Five 30-tooth planets of module 0.4, on a radius of 12 mm and 2.8 mm wide, roll inside this fixed ring gear in a robot joint, which holds 0.63 N m at peak. From the rear face of the ring in front of it, whose bore is 40.8 mm, the planets occupy 0.5 mm in front to 2.3 mm behind; a bearing wall with a 39.6 mm recess, 1.3 mm deep, seats at 1.2 mm behind and has to be centred from this part. Through it pass eight M1.6 screws, every 45° from 22.5°, and two 1.5 mm pins, at 146.25° and 326.25°, on a 46.9 mm circle, and from behind come the tips of a 2 mm dowel at 45° on a radius of 23.6 mm and of four M1.6 screws, every 90° from 33.75°, on 21.7 mm. It takes 90 teeth, which can't be finished after hardening, and 1,500 a year are needed. The joint's shell, 51 mm in bore, slides on over this part.

The wall carries the motor's shaft, so this ring has to hold that shaft true to the gears as well as mesh with the planets. It has a spigot on each side: 40.76 mm in front, in the bore of its neighbour, and 39.56 mm behind, in the wall's recess.

It is turned from toughened 42CrMo4 tube and broached right through, with no hardening to distort the teeth. The toothed length is 3.2 mm, a little more than the planets' 2.8 mm, and 1.28 mm of metal remains between the tooth roots and the rear spigot.

The flange between the spigots is 50.8 mm across and 1.2 mm thick, and is clamped from both sides. It has 1.8 mm holes for the long screws and 1.5 mm holes for the pins that take the torque. A 2.1 mm hole and four 2.6 mm holes give the dowel and the short screws room to end.

CAD program (FreeCAD, mm):

```python
"""Input ring gear. Has a spigot on each side: one in the ring in front of it, one in the bearing wall.

Z runs to the rear, and the rear face of the ring in front is at z = 15.4. Angles run anticlockwise seen from behind.
"""

import math
import FreeCAD as App
import Part
from FreeCAD import Vector

SLIP = 0.04
EDGE = 0.2
LEAD_IN = 0.3
MOUTH = 0.15  # chamfer of tapped and reamed holes
SCREW_CLEAR = 1.8
PRESSURE_ANGLE = 20
IN_THINNING = 0.02
MODULE = 0.4
IN_RING_TEETH = 90
OUT_RING_TEETH = 104
IN_RING_BORE = MODULE * (IN_RING_TEETH - 2)
OUT_RING_BORE = MODULE * (OUT_RING_TEETH - 2)
HOUSING_BACK = 14.4
IN_RING_Z, IN_RING_SEAT, WALL_SEAT, IN_RING_BACK = 14.6, 15.4, 16.6, 17.8
SHELL_BORE = 51
STACK_D = SHELL_BORE - 0.2
STACK_R = 23.45
STACK_ANGLES = [22.5 + 45 * k for k in range(8)]
SPRING_PIN_D = 1.5
SPRING_PIN_ANGLES = [146.25, 326.25]
DOWEL_R = 23.6
DOWEL_ANGLE = 45
KEYWAY_W = 2.1
WALL_PILOT = 39.6
RIM_SCREWS = 4
RIM_SCREW_ANGLE = 33.75
RING_GEAR_HOLE_D, RING_GEAR_HOLE_R = 2.6, 22.1  # the four short screws end in these
IN_RING_FRONT = [(OUT_RING_BORE - SLIP, IN_RING_Z, EDGE), (OUT_RING_BORE - SLIP, IN_RING_SEAT), (STACK_D, IN_RING_SEAT, EDGE)]
IN_RING_REAR = [(STACK_D, WALL_SEAT, EDGE), (WALL_PILOT - SLIP, WALL_SEAT), (WALL_PILOT - SLIP, IN_RING_BACK, LEAD_IN)]
IN_RING_INSIDE = [(IN_RING_BORE, IN_RING_Z), (IN_RING_BORE, IN_RING_BACK, EDGE)]


def polar(r, angle, z=0):
    return Vector(r * math.cos(math.radians(angle)), r * math.sin(math.radians(angle)), z)


def spaced(count, start=0):
    return [start + 360 * k / count for k in range(count)]


def half_section(outside, inside=None):
    """Points (radius, 0, z) round a turned piece, with its chamfers."""
    inside = inside or [(0, outside[0][1]), (0, outside[-1][1])]
    corners = [(Vector(c[0] / 2, 0, c[1]), c[2] if len(c) > 2 else 0) for c in outside + inside[::-1]]
    points = []
    for k, (here, size) in enumerate(corners):
        beside = [corners[k - 1][0], corners[(k + 1) % len(corners)][0]]
        points += [here + (p - here).normalize() * size for p in beside] if size else [here]
    return points


def turned(outside, inside=None):
    """The solid that an outside and an inside outline give about Z."""
    points = half_section(outside, inside)
    profile = Part.Face(Part.makePolygon(points + points[:1]))
    return profile.revolve(Vector(0, 0, 0), Vector(0, 0, 1), 360)


def through_hole(d, depth):
    """A tapped or reamed hole with its chamfer, from z = 0 down."""
    return turned([(d, -depth), (d, -MOUTH), (d + 2 * MOUTH, 0)])


def tooth_flanks(teeth, shift, thinning, root_d, tip_d, turn=0):
    """For each involute tooth, the points of its rising and its falling flank. The first tooth is centred at turn."""
    alpha = math.radians(PRESSURE_ANGLE)
    base = MODULE * teeth * math.cos(alpha) / 2
    thickness = MODULE * (math.pi / 2 + 2 * shift * math.tan(alpha)) - thinning
    first, last = (math.sqrt(max((d / 2 / base) ** 2 - 1, 0)) for d in (root_d, tip_d))
    rolls = [first + (last - first) * (k / 4) ** 0.7 for k in range(5)]
    flank = [(base * math.hypot(1, t), math.degrees(thickness / (MODULE * teeth) + math.tan(alpha) - alpha - t + math.atan(t))) for t in rolls]
    if root_d / 2 < base:
        flank = [(root_d / 2, flank[0][1])] + flank
    return [([polar(r, a - half) for r, half in flank], [polar(r, a + half) for r, half in flank[::-1]]) for a in spaced(teeth, turn)]


def spline(points):
    curve = Part.BSplineCurve()
    curve.interpolate(points)
    return curve.toShape()


def toothed(flanks):
    """The face inside a row of teeth."""
    edges = []
    for (rising, falling), (following, _) in zip(flanks, flanks[1:] + flanks[:1]):
        crest = (rising[-1] + falling[0]).normalize() * falling[0].Length
        edges += [spline(rising), Part.Arc(rising[-1], crest, falling[0]).toShape(),
                  spline(falling), Part.LineSegment(falling[-1], following[0]).toShape()]
    return Part.Face(Part.Wire(edges))


def ring_flanks(teeth, thinning):
    """The gaps of a ring gear, which has a tooth at angle 0."""
    return tooth_flanks(teeth, 0, -thinning, MODULE * (teeth - 2) - 0.1, MODULE * (teeth + 2.5), 180 / teeth)


def ring_gear_holes(face):
    """The holes for the long screws and the pins, right through the flange from its rear face."""
    depth = face - HOUSING_BACK
    holes = [Part.makeCylinder(SCREW_CLEAR / 2, depth, polar(STACK_R, a, HOUSING_BACK)) for a in STACK_ANGLES]
    holes += [through_hole(SPRING_PIN_D, depth).translated(polar(STACK_R, a, face)) for a in SPRING_PIN_ANGLES]
    return holes


part = turned(IN_RING_FRONT + IN_RING_REAR, IN_RING_INSIDE)
holes = ring_gear_holes(WALL_SEAT)
holes.append(through_hole(KEYWAY_W, WALL_SEAT - IN_RING_SEAT).translated(polar(DOWEL_R, DOWEL_ANGLE, WALL_SEAT)))
for angle in spaced(RIM_SCREWS, RIM_SCREW_ANGLE):
    holes.append(Part.makeCylinder(RING_GEAR_HOLE_D / 2, IN_RING_BACK - IN_RING_Z, polar(RING_GEAR_HOLE_R, angle, IN_RING_Z)))
part = part.cut(holes)

gaps = toothed(ring_flanks(IN_RING_TEETH, IN_THINNING)).translated(Vector(0, 0, IN_RING_Z))
part = part.cut(gaps.extrude(Vector(0, 0, IN_RING_BACK - IN_RING_Z)))

result = part.removeSplitter()
Part.show(result)
```
